Between a robot arm's vertical first axis and its horizontal second axis sits this link; the origin is where they cross. From below it is turned by a Ø100 × 12 flange whose face lies at z −74, held by eight radial M4 screws at half its height and clocked by a radial Ø4 pin, all covered by a rubber band 12 mm wide and 1.5 thick, flush with the Ø116 foot below. It houses the second drive, which looks out toward −y with its output face at y −72: flange Ø110, seat 51 mm behind that face, pilot Ø86 × 12, eight M5 screws on Ø100, and 113 mm more behind the seat with board, plugs and leads, which a technician must reach from +y under a Ø110 cap with four M3 screws on Ø100; it bears 204 Nm of tilt or torque, 120 a year.

The drive's length sets the barrel: 51 mm in front of the seat and 113 behind make 164 mm. The barrel is 160 mm long, and the hollow cap gives the rest. A short column under it takes the turning flange.

Two hollow cylinders that meet at right angles suit sand casting in A356. One core makes both rooms, and the mould parts through both axes. The barrel is 118 mm across, with walls of 4.5 to 6 mm behind the drive's seat, and a 10 mm fillet carries the load round the crease into the column.

Only the holes and the fits are machined: the drive's pocket and pilot, the flange's socket with its band seat, and the cap's face. The drive enters from −y. A 90 mm opening on the other side lets the board in and out.

The radial screws work hardest. With 204 Nm of tilt, the worst one carries 4 × 204/(8 × 0.1) = 1,020 N, about 116 MPa in an M4 thread. Their heads are countersunk in a 113 mm band seat, so the band lies flush.

The part in CadQuery (millimetres):

```python
"""Shoulder."""

import cadquery as cq

SHOULDER_HEIGHT = 253
JOINT_GAP = 1
WALL, STOCK = 4.5, 2.5  # of the castings: wall, and metal left for machining
PITCH = {3: 0.5, 5: 0.8}
CLEAR = {4: 4.5}
SUNK = 0.3  # a countersunk head lies this far below its face


def spin(points, at):
    """Revolves rows (diameter, z, fillet) about the y axis of a plane."""
    half = cq.Sketch().polygon([(p[0] / 2, p[1]) for p in [*points, points[0]]])
    for d, z, radius in (p for p in points if len(p) > 2):
        corner = cq.selectors.NearestToPointSelector((d / 2, z, 0))
        half = half.vertices(corner).fillet(radius).reset()
    return cq.Workplane(at).placeSketch(half).revolve(360, (0, 0), (0, 1))


def countersunk(size, depth):
    d, sink = CLEAR[size], 2.24 * size + 2 * SUNK
    rows = [(sink + 0.6, 0.3), (d, (d - sink) / 2), (d, -depth), (0, -depth - 0.3 * d), (0, 0.3)]
    return spin(rows, cq.Plane.named("XZ")).val()


def tapped(size, length):
    """A tapped hole; its thread is plain, at the major diameter."""
    core, depth = size - PITCH[size], length + 2.5 * PITCH[size]
    rows = [(size, 0.2), (size, -length), (core, -length), (core, -depth), (0, -depth - 0.3 * core), (0, 0.2)]
    return spin(rows, cq.Plane.named("XZ")).val()


# the size 25 joint module
OD, PCD, BOLT = 110, 100, 5
HEIGHT, PILOT, LAND = 51, 86, 12
FLANGE, NECK, RADIALS = 100, 116, 8

POCKET_PLAY = 0.6
RIM = 12
BAND = 1.5
RADIAL_SCREW = 4
CLOCK_SLOT = 4.2

FOOT_TOP = 178
BARREL_BACK = -72
BARREL_FRONT = 88
BARREL = BARREL_FRONT - BARREL_BACK
SHOULDER_D = 118
BIG_CAP = 110
CAP_LAND = 9
CAP_RIM = 8
MOUTH_Z = FOOT_TOP + JOINT_GAP - SHOULDER_HEIGHT

# planes of the half sections: y runs up from the mouth, and out of the face
J1_MOUTH = cq.Plane(origin=(0, 0, MOUTH_Z), xDir=(1, 0, 0), normal=(0, -1, 0))
J2_FACE = cq.Plane(origin=(0, BARREL_BACK, 0), xDir=(1, 0, 0), normal=(0, 0, -1))


def crease(part, *bodies):
    """The edges along which the bodies meet."""
    shells = [body.shells().val() for body in bodies]

    def shared(edge):
        point = cq.Vertex.makeVertex(*edge.positionAt(0.4).toTuple())
        return all(shell.distance(point) < 0.01 for shell in shells)

    return part.edges().filter(shared)


# skin of the casting
rise = -MOUTH_Z
barrel = spin(
    [(0, 0), (NECK, 0), (SHOULDER_D, -20), (SHOULDER_D, BARREL_BACK - 30, 300), (BIG_CAP, -BARREL), (0, -BARREL)],
    J2_FACE,
)
column = spin([(0, 0), (NECK, 0), (NECK, RIM + 1), (NECK - 4, rise - 4), (0, rise - 4)], J1_MOUTH)
skin = crease(column.union(barrel), barrel, column).fillet(10)

# The cored room of the socket, from its MOUTH inward
neck = spin(
    [(0, 0), (FLANGE - 2 * STOCK, 0), (FLANGE - 2 * STOCK, RIM + 3), (NECK - 12, RIM + 9), (NECK - 16, 60), (0, 60)],
    cq.Plane(origin=(0, 0, MOUTH_Z), xDir=(0, 1, 0), normal=(1, 0, 0)),
)
neck = neck.cut(
    cq.Workplane("XZ", origin=(0, BARREL_BACK + HEIGHT + LAND - 1, 0))
    .circle((SHOULDER_D - 1) / 2)
    .extrude(HEIGHT + LAND - 1 + 5)
)

# The cored room of the barrel from its FACE inward: pocket, pilot, the room behind, and the rim for the cap
land = -HEIGHT - LAND
pocket, pilot = OD + POCKET_PLAY - 2 * STOCK, PILOT - 2 * STOCK
opening = BIG_CAP - 2 * CAP_LAND - 2
room = spin(
    [
        (0, 0),
        (pocket, 0),
        (pocket, STOCK - HEIGHT),
        (pilot, STOCK - HEIGHT),
        (pilot, land),
        (SHOULDER_D - 2 * WALL, land, 3),
        (BIG_CAP - 2 * WALL + 1, CAP_RIM + 4 - BARREL, 3),
        (opening, CAP_RIM - BARREL),
        (opening, -BARREL),
        (0, -BARREL),
    ],
    J2_FACE,
).union(neck)

shoulder = skin.cut(room)

# Machines the pocket, the shoulder and the H7 pilot bore.
pocket = OD + POCKET_PLAY
shoulder = shoulder.cut(
    spin(
        [
            (0, 0),
            (pocket + 1, 0),
            (pocket, -0.5),
            (pocket, -HEIGHT),
            (PILOT + 1, -HEIGHT),
            (PILOT, -HEIGHT - 0.5),
            (PILOT, land - 1),
            (0, land - 1),
        ],
        J2_FACE,
    )
)

# Machines the H7 socket for an output flange, the rebate for the band and the slot for the clocking pin.
mouth = cq.Workplane("XY", origin=(0, 0, MOUTH_Z))
shoulder = (
    shoulder.cut(spin([(0, 0), (FLANGE + 1, 0), (FLANGE, 0.5), (FLANGE, RIM), (0, RIM)], J1_MOUTH))
    .cut(mouth.circle((NECK + 8) / 2).circle(NECK / 2 - BAND).extrude(RIM))
    .cut(
        mouth.moveTo((FLANGE / 2 - 2 + NECK / 2) / 2, 0)
        .rect(NECK / 2 - FLANGE / 2 + 2, CLOCK_SLOT)
        .extrude(RIM / 3 + CLOCK_SLOT / 2 + 0.5)
    )
)

# holes: the module's bolts, the radial screws of the socket and the screws of the cap
seat_hole = tapped(BOLT, LAND + 2.2 * PITCH[BOLT])
seat_holes = (
    cq.Workplane("XZ", origin=(0, BARREL_BACK + HEIGHT, 0))
    .polarArray(PCD / 2, 22.5, 360, 8)
    .eachpoint(lambda loc: seat_hole.moved(loc), useLocalCoordinates=True)
)
socket_hole = countersunk(RADIAL_SCREW, (NECK - FLANGE) / 2).rotate((0, 0, 0), (0, 1, 0), 90)
socket_holes = (
    cq.Workplane("XY", origin=(0, 0, MOUTH_Z + RIM / 2))
    .polarArray(NECK / 2 - BAND, 180 / RADIALS, 360, RADIALS)
    .eachpoint(lambda loc: socket_hole.moved(loc), useLocalCoordinates=True)
)
cap_hole = tapped(3, 6.5)
cap_holes = (
    cq.Workplane("ZX", origin=(0, BARREL_FRONT, 0))
    .polarArray((BIG_CAP - CAP_LAND - 1) / 2, 0, 360, 4)
    .eachpoint(lambda loc: cap_hole.moved(loc), useLocalCoordinates=True)
)

result = shoulder.cut(seat_holes).cut(socket_holes).cut(cap_holes)
```
